Right aileron of a 1.2 m model plane. Take the inner end of the hinge line as the datum, on the wing's flat underside; mm. The wing leaves an opening 278 long. Your piece carries on the wing's section: about 9 thick at the hinge, 3 at the trailing edge, 45 behind it. It swings 20° up and down about the underside edge.

A control horn bolts on below, 120 from the inner end and centred 13 behind the hinge. Its counterplate, 10 x 13, lies on top and has two posts, 4.2 across and 5 long, spaced 8 along the hinge. They come down through the aileron and must meet the horn's base. The rod can pull with 11 N, and the air loads the hinge with 0.04 N m. It lives outdoors; we need 6,000 a year.

The section tapers from 9 to 3 mm. Our foam needs 3 mm to fill, so there is little to gain from hollowing it. Solid, it weighs about 276 × 45 × 6 mm × 150 g/L = 11 g, moulded in one piece.

The hinge is at the underside, so only the upward swing closes the gap above it. The nose leans back 23°, which leaves 3° in hand at full throw. It also stands 0.6 mm behind the hinge line. The piece is 275.8 mm long, leaving over 1 mm free at each end.

For the horn I sink a flat seat, 11 x 14 mm, into the top, exactly 5 mm above the underside. The counterplate's 5 mm posts then reach the horn's base, so the screws tighten on plastic and don't crush the foam. The post holes are 4.6 mm, with slight draft.

The model, in CadQuery:

```python
"""Aileron right."""

import math
import cadquery as cq

DRAFT = 1  # moulded walls, degrees
PLAY = 0.2  # moulded and laser-cut fits
FAR = 100  # reach of a cut that runs out
EDGE = 3  # trailing edges, as thin as the foam fills
WING_Z = 101  # the flat sole
WING_ROWS = [(55, 182, -5, 0, 0, 18, 0), (556, 179.5, 22, 0, 0, 16, 0)]
AIRFOIL = [  # flat-soled, in per cent: of the chord; top and sole, of the thickness
    (0, 32, 32), (1, 49, 16), (3.5, 67, 5), (7.5, 82, 0), (13, 93, 0), (20, 100, 0), (30, 99, 0), (45, 85, 0), (60, 63, 0), (80, 31, 0), (100, 0, 0)]
FLAT_FROM = 3  # row of AIRFOIL at which the sole is flat
BEVEL = 23
HINGE_GAP = 1.2
AILERON_AT, AILERON_SWEEP, AILERON_L, AILERON_HORN = (49, 233), 3.3, 276, 120
HORN_BASE = (10, 13)
HORN_X = -13
HORN_SCREW_Y = 4
HORN_SEAT = 5
HORN_POST_D = 4.2
SIDES = (1, -1)  # left, right


def tan(degrees):
    return math.tan(math.radians(degrees))


def airfoil(y, nose, tail, nose_rise, tail_rise, thick, arch):
    """Points of a wing section from nose to tail: its top and its sole."""
    def point(u, high):
        return cq.Vector(nose + (tail - nose) * u, y, WING_Z + nose_rise + (tail_rise - nose_rise) * u + 4 * arch * u * (1 - u) + high)
    return ([point(u / 100, thick * top / 100 + EDGE * (u / 100) ** 0.5 * (u / 100 + 1) / 2) for u, top, _ in AIRFOIL],
            [point(u / 100, thick * sole / 100) for u, _, sole in AIRFOIL])


def wing_section(row):
    top, sole = airfoil(*row)
    steps = [math.sqrt(u) for u, _, _ in AIRFOIL]
    front = cq.Edge.makeSpline(sole[FLAT_FROM:0:-1] + top, parameters=[-s for s in steps[FLAT_FROM:0:-1]] + steps)
    back = cq.Edge.makeSpline(sole[:FLAT_FROM - 1:-1], parameters=[-u for u, _, _ in AIRFOIL[:FLAT_FROM - 1:-1]])
    return cq.Wire.assembleEdges([front, cq.Edge.makeLine(top[-1], sole[-1]), back])


def wing_taper():
    return cq.Solid.makeLoft([wing_section(row) for row in WING_ROWS], True)


def surface_blank():
    """What lies behind a hinge: the nose is bevelled for the upward throw."""
    nose = -HINGE_GAP / 2
    return (
        cq.Workplane("XZ")
        .polyline([(nose, -1), (nose, 1), (nose - 19 * tan(BEVEL), 20), (-FAR, 20), (-FAR, -1)])
        .close()
        .extrude(-AILERON_L)
    )


def horn_seat(body, y):
    """A flat seat on top of a control surface, and holes for the posts of the backing plate."""
    seat = (
        cq.Workplane(cq.Plane(origin=(HORN_X, y, 2 * HORN_SEAT + 1), xDir=(1, 0, 0), normal=(0, 0, -1)))
        .rect(HORN_BASE[0] + 1, HORN_BASE[1] + 1)
        .extrude(HORN_SEAT + 1, taper=DRAFT)
    )
    body = body.cut(seat)
    radius = HORN_POST_D / 2 + PLAY
    depth = HORN_SEAT + 2
    for s in SIDES:
        hole = cq.Solid.makeCone(
            radius, radius - depth * tan(DRAFT / 2), depth,
            cq.Vector(HORN_X, y + s * HORN_SCREW_Y, HORN_SEAT + 1), cq.Vector(0, 0, -1))
        body = body.cut(cq.Workplane(obj=hole))
    return body


def make_aileron_left():
    # On the hinge line, from its inner end: x forward, y along the hinge, z up
    hinge = cq.Location(cq.Vector(*AILERON_AT, WING_Z), cq.Vector(0, 0, 1), -AILERON_SWEEP)
    ends = (
        cq.Workplane("XY", origin=((5 - FAR) / 2, AILERON_L / 2, -1))
        .rect(FAR + 5, AILERON_L - 0.2)
        .extrude(21, taper=DRAFT)
    )
    aileron = (
        cq.Workplane(obj=wing_taper().moved(hinge.inverse))
        .intersect(surface_blank())
        .intersect(ends)
    )
    return horn_seat(aileron, AILERON_HORN)


result = make_aileron_left().mirror("XZ")
```
